One of two side plates that carry the clockwork of a small walking bird. Datum: x forward, z up from the floor, y left from the middle plane. Its inner face is at y 6.

- Shafts turn in it: crankshaft (3, 22), 2.4 mm; arbor (9.0, 36.6), 3.4 mm; three pivots of 1.2 mm at (9.0, 27.0), (−2.9, 26.6) and (−8.6, 29.9).
- Pillar tenons of 1.2 mm at (16.8, 41.1), (16.8, 32.1) and (−14.5, 39.5). The mainspring pushes the first two with up to 22 N at this plate.
- A knurled pin, 1.78 mm, presses in at (−18, 22).
- A leg slides past at y 6.6.
- It holds the body's left shell through slots of 2.2 × 0.7 mm at (19.8, 36.6), upright, and (−19.7, 38.6), sloping 40°. The shell is about 14 mm from the middle there.
- Seen from below, it hides its half of the works between x −8 and 1.
- Oil must reach the wheels. 20,000 a year.

Steel pivots run directly in this plate, so I choose brass C260, 0.5 mm thick, stamped so that every hole comes from one tool.

- **Holes:** 0.08 mm play on the pivots, crankshaft and tenons, 0.1 mm on the arbor. The knurled pin gets 1.7 mm, a press of 0.08 mm.
- **Load:** 22 N on a tenon is 22/(1.2 × 0.5) = 37 MPa, which brass bears.
- **Shell fixing:** two lugs 4 mm wide bend outward. Each narrows to a 2 mm tab that passes the slot and folds over outside. The shoulders stop the thin shell from being pulled in.
- **Leg side:** apart from the lugs, at the plate's front and upper rear edges, the outer face is flat at y 6.5, so the leg has 0.1 mm.
- **Underside:** an apron 10 mm wide bends inward and ends 0.1 mm short of the middle plane.
- **Oil:** four windows open the plate between the bearings, and save weight.

The model, in build123d:

```python
"""Left plate, laid flat: X is forward, Y is the brief's z, and Z runs from the outer face, at the brief's y 6.5, toward the middle plane.
The functions that find the shell (skin, normal, flank and clinch) keep the brief's own x, y and z."""

import math
from build123d import *

def polar(centre, radius, angle):
    return centre[0] + radius * math.cos(math.radians(angle)), centre[1] + radius * math.sin(math.radians(angle))


RIGHT, LEFT = -1, 1
TIN = 0.2
FLOAT = 0.1  # running play
PIVOT_PLAY = 0.08  # of the train's pivots, and of tenons before they are staked
SEAT = 0.02  # between faces that lie on each other
LEAD = 0.3
BODY = [
    (-50.1, 56.8, -51.5, 53.8, 4.2, 0.3), (-36.8, 52.0, -44.0, 42.9, 5.4, 0.1), (-28.2, 48.5, -38.1, 33.2, 8.3, 0),
    (-23.2, 47.0, -32.0, 24.4, 11.7, 0), (-18.8, 47.3, -23.4, 17.3, 14.9, 0), (-13.4, 48.6, -12.6, 12.7, 17.6, 0),
    (-7.6, 49.8, -0.9, 12.3, 19.0, 0), (-2.2, 50.7, 10.5, 15.0, 18.7, 0), (1.5, 51.7, 20.1, 20.7, 17.4, 0),
    (4.1, 52.9, 25.8, 27.0, 15.6, 0), (6.3, 54.5, 28.6, 33.6, 13.8, 0), (9.4, 57.1, 29.4, 38.5, 12.9, 0),
    (13.2, 60.5, 30.6, 41.1, 12.6, 0), (18.5, 63.4, 31.3, 42.1, 12.0, 0), (25.5, 63.5, 32.0, 43.3, 10.5, 0),
    (32.0, 60.0, 32.6, 44.5, 7.9, 0), (34.6, 56.2, 33.1, 45.4, 5.4, 0), (35.9, 54.9, 33.8, 45.8, 4.7, 0),
]
BELLY_X = -3.4
PLATE, INSIDE = 0.5, 6  # thickness, and the inner faces from the middle
OUTSIDE = INSIDE + PLATE
MODULE = 0.3
MAIN_TEETH, SECOND_TEETH, CRANK_TEETH = 48, 39, 42
SECOND_LEAVES, CRANK_LEAVES, ESCAPE_LEAVES = 16, 13, 8
SECOND_WAY, ARBOR_WAY, ESCAPE_WAY, PALLET_WAY = 40, 90, 142, 150  # from shaft to shaft
PALLET_DISTANCE, GUIDE_DISTANCE = 6.6, 21
CRANK = (3, 22)
SECOND = polar(CRANK, MODULE * (SECOND_TEETH + CRANK_LEAVES) / 2, SECOND_WAY)
ARBOR = polar(SECOND, MODULE * (MAIN_TEETH + SECOND_LEAVES) / 2, ARBOR_WAY)
ESCAPE = polar(CRANK, MODULE * (CRANK_TEETH + ESCAPE_LEAVES) / 2, ESCAPE_WAY)
PALLET = polar(ESCAPE, PALLET_DISTANCE, PALLET_WAY)
GUIDE = polar(CRANK, GUIDE_DISTANCE, 180)  # level with the crankshaft, so that both soles are level as the feet change over
STIRRUP = (-14.5, 39.5)
CAGE, ANCHOR_WAY, CAGE_PITCH = 9, 30, 60  # the first two pillars stand beside the mainspring, this far from the arbor, and the first anchors it
PILLARS = [polar(ARBOR, CAGE, ANCHOR_WAY - CAGE_PITCH * k) for k in range(2)] + [STIRRUP]
PILLAR_TENON = 1.2
PLATE_FRONT, PLATE_REAR, PLATE_TOP, PLATE_DECK, PLATE_WAIST, PLATE_BOTTOM, GUIDE_LOBE = 19, -21, 43.2, 39.8, 35.3, 14.9, 2.2
POST, POST_SLOPE, POST_LUG = 1.9, 40, 4.6  # from the stirrup's pillar to the edges of its post; the rear one's slope; how far down that its lug lies
PLATE_WINDOWS = [  # for oiling and lightness
    [(-15, 23.2, 1), (-1.1, 23.2, 0.5), (-18.6, 33.3, 1), (-18.6, 25.2, 1)], [(2, 26.1, 1), (6.2, 28.6, 1), (6.2, 32.8, 1), (-9.6, 32.8, 0.5)],
    [(12.2, 29.6, 0.6), (16.2, 35, 1), (16.2, 39.6, 0.8), (12.2, 36.8, 1)], [(-6, 16.2, 0.8), (-0.8, 16.2, 0.8), (0.6, 20.2, 0.6), (-6, 20.2, 0.8)],
]
PLATE_BEND, APRON = 0.5, 10
LUG, REAR_LUG_Z, TAB, TAB_LENGTH, TAB_BEND, TENON = 4, 30, 2, 1.5, 0.25, 1.2
PIVOT_D = 1.2
JOURNAL_D = 2.4
ARBOR_D = 3.4
ARBOR_PIVOT = 2
GUIDE_SEAT = 1.7


def fair(rows):
    """The row at any place u between the given rows, on a natural cubic spline."""
    bends = [[0.0] * len(rows[0]) for _ in rows]
    for _ in range(30):
        for k in range(1, len(rows) - 1):
            bends[k] = [(6 * (a - 2 * b + c) - p - q) / 4 for a, b, c, p, q in zip(*rows[k - 1:k + 2], bends[k - 1], bends[k + 1])]

    def row(u):
        k = min(max(int(u), 0), len(rows) - 2)
        t, s = u - k, 1 - u + k
        return [s * a + t * b + ((s**3 - s) * p + (t**3 - t) * q) / 6 for a, b, p, q in zip(rows[k], rows[k + 1], bends[k], bends[k + 1])]

    return row


def skin(row, u, v, depth=0.0):
    """The point at angle v round oval u (0 on the back, over -Y to the belly), at a depth under the surface."""
    x0, z0, x1, z1, half, square = row(u)
    along = (1 + math.cos(v) * (1 + square * math.sin(v) ** 2)) / 2
    point = Vector(x1 + (x0 - x1) * along, -half * math.sin(v) * (1 + square * math.cos(v) ** 2), z1 + (z0 - z1) * along)
    return point - normal(row, u, v) * depth if depth else point


def normal(row, u, v, step=1e-3):
    return (skin(row, u, v + step) - skin(row, u, v - step)).cross(skin(row, u + step, v) - skin(row, u - step, v)).normalized()


def flank(rows, x, z, depth=0.0):
    """The point on the -Y side over x, z at a depth under the surface, and the outward normal there."""
    row = fair(rows)
    u, v = min(((k / 4, j * math.pi / 12) for k in range(4 * len(rows) - 3) for j in range(1, 12)), key=lambda at: math.dist((x, z), tuple(skin(row, *at))[::2]))
    for _ in range(6):
        p = skin(row, u, v, depth)
        a, b = (skin(row, u + 1e-4, v, depth) - p) * 1e4, (skin(row, u, v + 1e-4, depth) - p) * 1e4
        area = a.X * b.Z - a.Z * b.X
        u, v = u + ((x - p.X) * b.Z - (z - p.Z) * b.X) / area, v + (a.X * (z - p.Z) - a.Z * (x - p.X)) / area
    return skin(row, u, v, depth), normal(row, u, v)


def flap(start, end, angle, radius, thick, outline):
    """An edge flange on the edge start-end of a sheet that lies on XY, left of that edge. Gives its solid and its own XY."""
    root = Plane((*start, 0), x_dir=Vector(*start) - Vector(*end)).location * Pos(-math.dist(start, end) / 2, 0)
    hinge = Axis((0, 0, thick + radius if angle > 0 else -radius), (math.copysign(1, angle), 0, 0))
    turned = Pos(hinge.position) * Rot(angle, 0, 0) * Pos(-hinge.position)
    bend = Solid.revolve(Pos(0, 0, thick / 2) * Face.make_rect(math.dist(start, end), thick, Plane.XZ), abs(angle), hinge)
    return root * bend.fuse(turned * Solid.extrude(outline.face(), (0, 0, thick))).clean(), root * turned


def folded(thick, radius, base, flaps):
    """A sheet-metal part from its base and its edge flanges (start, end, angle, outline)."""
    with BuildPart() as part:
        extrude(base, amount=thick, dir=(0, 0, 1))
        for start, end, angle, outline in flaps:
            add(flap(start, end, angle, radius, thick, outline)[0])
    return part.part


def contour(corners):
    """A face from corners (x, y) or (x, y, radius)."""
    with BuildSketch() as sketch:
        with BuildLine():
            Polyline([corner[:2] for corner in corners], close=True)
        make_face()
        for x, y, radius in (corner for corner in corners if len(corner) > 2):
            fillet(sketch.vertices().sort_by_distance((x, y, 0))[0], radius)
    return sketch.sketch


def strip(width, length, radius=None):
    """The outline of a plain flange, its outer corners rounded."""
    rounded = [radius] if radius else []
    return contour([(-width / 2, 0), (width / 2, 0), (width / 2, length, *rounded), (-width / 2, length, *rounded)])


def clinch(at, along, width, shoulder, thick):
    """For a tab through the shell at x, z, its width along a direction and folded to the left of that:
    the Y of its two shoulders and of the start of its fold, and the fold's angle."""
    wall = lambda s, t, depth: flank(BODY, *polar(polar(at, s, along), t, along + 90), depth)
    shoulders = [min(-wall(way * s, t, TIN)[0].Y for s in (width / 2, shoulder / 2) for t in (-thick / 2, thick / 2)) - SEAT for way in (-1, 1)]
    facing, across = wall(0, thick / 2 + TAB_BEND, 0)[1], polar((0, 0), 1, along + 90)
    slope = math.atan2(-facing.X * across[0] - facing.Z * across[1], -facing.Y)
    start = max(-wall(s, thick / 2 + TAB_BEND, 0)[0].Y for s in (-width / 2, 0, width / 2)) - (TAB_BEND - SEAT) / math.cos(slope)
    return shoulders, start, 90 - math.degrees(slope)


POST_TOP = polar(STIRRUP, POST, POST_SLOPE + 90)
LUGS = {RIGHT: [((ARBOR[0], PLATE_DECK), 180), ((PLATE_REAR, REAR_LUG_Z), 270)], LEFT: [((PLATE_FRONT, ARBOR[1]), 90), (polar(POST_TOP, -POST_LUG, POST_SLOPE), POST_SLOPE + 180)]}


def lug_tab(edge, along):
    return polar(edge, PLATE_BEND + PLATE / 2, along - 90)


def plate_outline():
    fore, aft = BELLY_X + APRON / 2, BELLY_X - APRON / 2
    post = lambda x: (x, POST_TOP[1] + (x - POST_TOP[0]) * math.tan(math.radians(POST_SLOPE)))
    deck, ear_x = ARBOR[0] - LUG / 2 - 1, PLATE_FRONT - 2 * GUIDE_LOBE
    return contour([(aft, PLATE_BOTTOM), (fore, PLATE_BOTTOM), (fore, PLATE_BOTTOM + 1.6, 1), (SECOND[0] + 1.5, SECOND[1] - 2, 3), (PLATE_FRONT, PILLARS[1][1] - 1.2, 2),
                    (PLATE_FRONT, PLATE_TOP, 2), (ear_x, PLATE_TOP, 2), (ear_x - 2, PLATE_DECK, 1), (deck, PLATE_DECK, 0.8), (deck, PLATE_WAIST, 1.5),
                    (STIRRUP[0] + POST, PLATE_WAIST, 1.5), (*post(STIRRUP[0] + POST), POST - 0.1), (*post(PLATE_REAR), 0.2),
                    (PLATE_REAR, GUIDE[1] - GUIDE_LOBE, 3), (aft, GUIDE[1] - GUIDE_LOBE, 1.5)])


def frame_plate_sheet(side, clinched=False):
    """The plate as seen from the right, with two lugs that fold outward to the shell and an apron that folds inward between the legs."""
    with BuildSketch() as base:
        add(plate_outline())
        for centre, diameter in [(ARBOR, (ARBOR_D if side == LEFT else ARBOR_PIVOT) + FLOAT), (CRANK, JOURNAL_D + PIVOT_PLAY), (GUIDE, GUIDE_SEAT),
                                 *((centre, PIVOT_D + PIVOT_PLAY) for centre in (SECOND, ESCAPE, PALLET)), *((centre, PILLAR_TENON + PIVOT_PLAY) for centre in PILLARS)]:
            with Locations(centre):
                Circle(diameter / 2, mode=Mode.SUBTRACT)
        for window in PLATE_WINDOWS:
            add(contour(window), mode=Mode.SUBTRACT)
    root, flaps, tabs = OUTSIDE + PLATE_BEND, [], []
    for at, along in LUGS[side]:
        shoulders, fold, angle = clinch(lug_tab(at, along), along, TAB, LUG, PLATE)
        tip = max(shoulders) + TENON if side == RIGHT else fold if clinched else fold + math.radians(angle) * (TAB_BEND + PLATE / 2) + TAB_LENGTH
        point = [] if side == LEFT and clinched else [LEAD]
        edge = lambda way: [(way * LUG / 2, 0), (way * LUG / 2, shoulders[way < 0] - root), (way * TAB / 2, shoulders[way < 0] - root), (way * TAB / 2, tip - root, *point)]
        flaps.append((polar(at, -LUG / 2, along), polar(at, LUG / 2, along), -90 * side, contour(edge(1) + edge(-1)[::-1])))
        tabs.append((tip - root, -side * angle))
    flaps.append(((BELLY_X - APRON / 2, PLATE_BOTTOM), (BELLY_X + APRON / 2, PLATE_BOTTOM), 90 * side, strip(APRON, INSIDE - PLATE_BEND - FLOAT, 0.5)))
    return PLATE, PLATE_BEND, base.sketch, flaps, tabs


clinched = True

*sheet, tabs = frame_plate_sheet(LEFT, clinched)
with BuildPart() as plate:
    add(folded(*sheet))
    for (start, end, angle, outline), (tip, fold) in zip(sheet[-1], tabs if clinched else []):
        lug = flap(start, end, angle, PLATE_BEND, PLATE, outline)[1]
        add(lug * flap((TAB / 2, tip), (-TAB / 2, tip), fold, TAB_BEND, PLATE, strip(TAB, TAB_LENGTH, LEAD))[0])

result = plate.part
```
